A buggy's front bumper has an upright leg with a larger hoop beside it. A small loop joins the two and takes knocks beside the number plate. This is the left one; three are needed a year.

Coordinates are in mm from the leg's axis at the height of the upper joint: outboard, rearward, up.
- Upper joint: the square end of a 32 × 2 mm tube stub at (40, 0, 0), pointing outboard.
- Lower joint: the end of a like stub at (55, 29, −205), pointing up.
- The number plate's edge is at 25 outboard, between −104 and −216 in height. Stay clear of it.
- The loop should stand out at least 90 mm from the leg's axis.
- It will be hit by branches and stones, and may dent.

The stubs fix the tube at 32 × 2 mm, so that the butt joints match all round. I use S235: it bends easily, and a dent is acceptable here.

From the upper stub the axis runs outboard toward a corner at 112 mm, turns 109° down and back, and then turns 21° to meet the lower stub upright. Both bends have a radius of 50 mm. That is nearly the largest possible: the first bend uses up 70 of the 72 mm between stub and corner. At about 1.6 times the tube's diameter it needs a mandrel to keep the bore round.

The lower leg's inner side passes 39 mm from the datum, 14 mm outside the number plate. The loop is one piece of tube, welded to both stubs and powder coated with the bumper.

The part in FreeCAD (millimetres):

```python
"""Left bumper shoulder, in the buggy's coordinates: x outboard, y rearward, z up. The brief's datum is at (235, -325, 1125)."""

import math
import FreeCAD as App
import Part
from FreeCAD import Vector

UP = Vector(0, 0, 1)
BUMPER_RAIL = (32, 2)
BUMPER_X = 235
BUMPER_Y = -325
BUMPER_WING = 40
HOOP_Z = 880
HOOP_SWEEP = 28
SHOULDER_AT, SHOULDER_Z, SHOULDER_REACH, SHOULDER_BEND = 62, 1125, 112, 50  # the small loops beside the number plate, which stand on the hoops


def polar(r, angle, about=(0, 0)):
    return about[0] + r * math.cos(math.radians(angle)), about[1] + r * math.sin(math.radians(angle))


def ring(centre, direction, d, wall):
    outer = Part.Face(Part.Wire(Part.makeCircle(d / 2, centre, direction)))
    inner = Part.Face(Part.Wire(Part.makeCircle(d / 2 - wall, centre, direction)))
    return outer.cut(inner).Faces[0]


def bent_tube(points, d, wall, radius):
    pieces = []
    start = points[0]
    for before, corner, after in zip(points, points[1:], points[2:]):
        along = (corner - before).normalize()
        onward = (after - corner).normalize()
        turn = along.getAngle(onward)
        setback = radius * math.tan(turn / 2)
        bend_start = corner - along * setback
        axis = along.cross(onward).normalize()
        centre = bend_start + axis.cross(along) * radius
        pieces.append(ring(start, along, d, wall).extrude(bend_start - start))
        pieces.append(ring(bend_start, along, d, wall).revolve(centre, axis, math.degrees(turn)))
        start = corner + onward * setback
    last = points[-1] - start
    pieces.append(ring(start, last, d, wall).extrude(last))
    return pieces[0].multiFuse(pieces[1:]).removeSplitter()


def shoulder_roots(s):
    """Where a shoulder meets the bumper leg, and the hoop."""
    x, y = polar(SHOULDER_AT, HOOP_SWEEP)
    return Vector(s * BUMPER_X, BUMPER_Y, SHOULDER_Z), Vector(s * (BUMPER_X + x), BUMPER_Y + y, HOOP_Z)


def bumper_shoulder(s):
    top, foot = shoulder_roots(s)
    out = Vector(s, 0, 0)
    return [top + out * BUMPER_WING, top + out * SHOULDER_REACH, foot + UP * (2 * BUMPER_WING), foot + UP * BUMPER_WING]


result = bent_tube(bumper_shoulder(1), *BUMPER_RAIL, SHOULDER_BEND)
Part.show(result)
```
